We need the small gear that sits on a drone motor's plain 1.0 mm shaft and drives a 36-tooth acetal crown gear at right angles, four times slower. The two axes cross at the datum. The shaft ends 3.5 from it and the motor's nose begins at 8.0; the crown's hub is 1.75 in radius round its own axis. The crown has module 0.4 at the outer end of its teeth, 20° pressure angle, a 2 mm face, and tooth spaces widened for a profile shift of 0.3. The gear runs at 36,000 rpm with 1.35 mN·m, and 3 mN·m for a moment, in dry air beside a warm motor. The yearly quantity is 800,000.

A quarter of 36 teeth makes nine, with a pitch diameter of only 3.6 mm at the heel. So few teeth have thin roots, and the 0.3 profile shift thickens them from 0.59 to 0.68 mm on the pitch line, with the backlash already taken off.

At this quantity the gear is moulded, in nylon, which is tough and runs well against acetal. The tooth load is small: 3 mN·m at a mean radius of 1.56 mm is 1.9 N.

The shaft is plain, so the press fit alone carries the torque. A slim nose extends the bore to the shaft's end, which gives about 4 mm of grip and a flush face to press to. The bore is 0.95 mm with limits of -0.04 and +0.02, so even the widest is 0.03 mm under the shaft. The back ends at 7.5 mm and leaves 0.5 mm to the motor's nose, room for the stub of the gate.

CAD program (build123d, mm):

```python
"""Pinion. Straight bevel pinion, 9 teeth; the origin is the apex of its cone, and z points at the motor."""

import math
from build123d import *

DRAFT = 0.8
PRESS = 0.05
MOTOR_SHAFT = 1.0
MOTOR_NOSE = 5
MOTOR_FACE = 8.5
MODULE, PINION_TEETH, CROWN_TEETH, FACE_WIDTH, SHIFT, BACKLASH, PRESSURE_ANGLE = 0.4, 9, 36, 2.0, 0.3, 0.08, 20
TOP = Plane.XY


def lean(height, draft=DRAFT):
    return abs(height) * math.tan(math.radians(draft))


def polar(r, angle, about=(0, 0)):
    return about[0] + r * math.cos(math.radians(angle)), about[1] + r * math.sin(math.radians(angle))


def corners(points, grow):
    """The polygon (x, y, corner radius) moved out by grow; each corner is a point, or the three points of its arc."""
    spots = [Vector(p[0], p[1]) for p in points]
    hand = math.copysign(1, sum(a.cross(b).Z for a, b in zip(spots, spots[1:] + spots[:1])))
    found = []
    for k, spot in enumerate(spots):
        a, b = (spot - spots[k - 1]).normalized(), (spots[(k + 1) % len(spots)] - spot).normalized()
        na, nb = Vector(a.Y, -a.X) * hand, Vector(b.Y, -b.X) * hand
        mitre, bulge = (na + nb) / (1 + na.dot(nb)), math.copysign(1, a.cross(b).Z * hand)
        if len(points[k]) < 3 or not points[k][2]:
            found.append([spot + mitre * grow])
            continue
        r = bulge * max(points[k][2] + bulge * grow, 0.15)
        centre = spot + mitre * (grow - r)
        found.append([centre + n * r for n in (na, mitre.normalized(), nb)])
    return found


def sketched(outline, plane, grow=0):
    """The sketch of an outline, in lines and arcs."""
    ring = outline(grow) if callable(outline) else corners(outline, grow)
    with BuildSketch(plane, mode=Mode.PRIVATE) as sketch:
        with BuildLine():
            for before, corner in zip(ring[-1:] + ring, ring):
                Line(before[-1], corner[0])
                if len(corner) == 3:
                    ThreePointArc(*corner)
        make_face()
    return sketch.sketch


def turned(profile, x=0, y=0, on=TOP):
    """A revolve of (radius, height) about the normal of a plane at x, y; a third number rounds that corner."""
    centre = on.from_local_coords((x, y, 0))
    with BuildPart(mode=Mode.PRIVATE) as feature:
        revolve(sketched(profile, Plane(centre, x_dir=on.x_dir, z_dir=-on.y_dir)), Axis(centre, on.z_dir))
    return feature.solid()


def peg(x, y, d, base, tip, draft=DRAFT, on=TOP):
    """A boss, pin or hole: d across at base, narrowing toward tip."""
    return turned([(0, base), (d / 2, base), (d / 2 - lean(tip - base, draft), tip), (0, tip)], x, y, on)


def seat(x, y, d, mouth, floor, on=TOP):
    """A round seat or pilot hole without draft, with a lead-in at its mouth."""
    lead = math.copysign(min(0.3, d / 8), floor - mouth)
    return turned([(0, mouth - lead), (d / 2 + abs(lead), mouth - lead), (d / 2 + abs(lead), mouth), (d / 2, mouth + lead), (d / 2, floor), (0, floor)], x, y, on)


PINION_R, CROWN_R = MODULE * PINION_TEETH / 2, MODULE * CROWN_TEETH / 2
CONE_L = math.hypot(PINION_R, CROWN_R)
TOE = 1 - FACE_WIDTH / CONE_L
PINION_HEEL = 1.04 * CROWN_R  # its back carries the gate's stub, and stands clear of the motor's nose
PRESSURE = math.radians(PRESSURE_ANGLE)

base = PINION_R * math.cos(PRESSURE)
involute = lambda r: math.tan(a := math.acos(min(base / r, 1))) - a
half = lambda r: math.degrees((MODULE * (math.pi / 2 + 2 * SHIFT * math.tan(PRESSURE)) - BACKLASH / 2) / (2 * PINION_R) + involute(PINION_R) - involute(r))
root, tip = PINION_R - MODULE, PINION_R + 1.15 * MODULE
with BuildSketch() as teeth:
    with BuildLine():
        for k in range(PINION_TEETH):
            at = k * 360 / PINION_TEETH
            for s in (-1, 1):
                Line(polar(root, at + s * (half(base) + 1)), polar(base, at + s * half(base)))
                ThreePointArc(*[polar(r, at + s * half(r)) for r in (base, (base + tip) / 2, tip)])
            Line(polar(tip, at - half(tip)), polar(tip, at + half(tip)))
            Line(polar(root, at + half(base) + 1), polar(root, at + 360 / PINION_TEETH - half(base) - 1))
    make_face()
outline = teeth.sketch.face().outer_wire()
with BuildPart() as pinion:
    add(Solid.make_loft([Pos(0, 0, CROWN_R * f) * outline.transform_geometry(Matrix([[f, 0, 0, 0], [0, f, 0, 0], [0, 0, f, 0]])) for f in (TOE - 0.04, PINION_HEEL / CROWN_R)], ruled=True))
    add(peg(0, 0, 1.85, CROWN_R * TOE, MOTOR_FACE - MOTOR_NOSE))  # it is pressed on until its nose is flush with the shaft's end
    add(seat(0, 0, MOTOR_SHAFT - PRESS, PINION_HEEL, 3), mode=Mode.SUBTRACT)

result = pinion.part
```
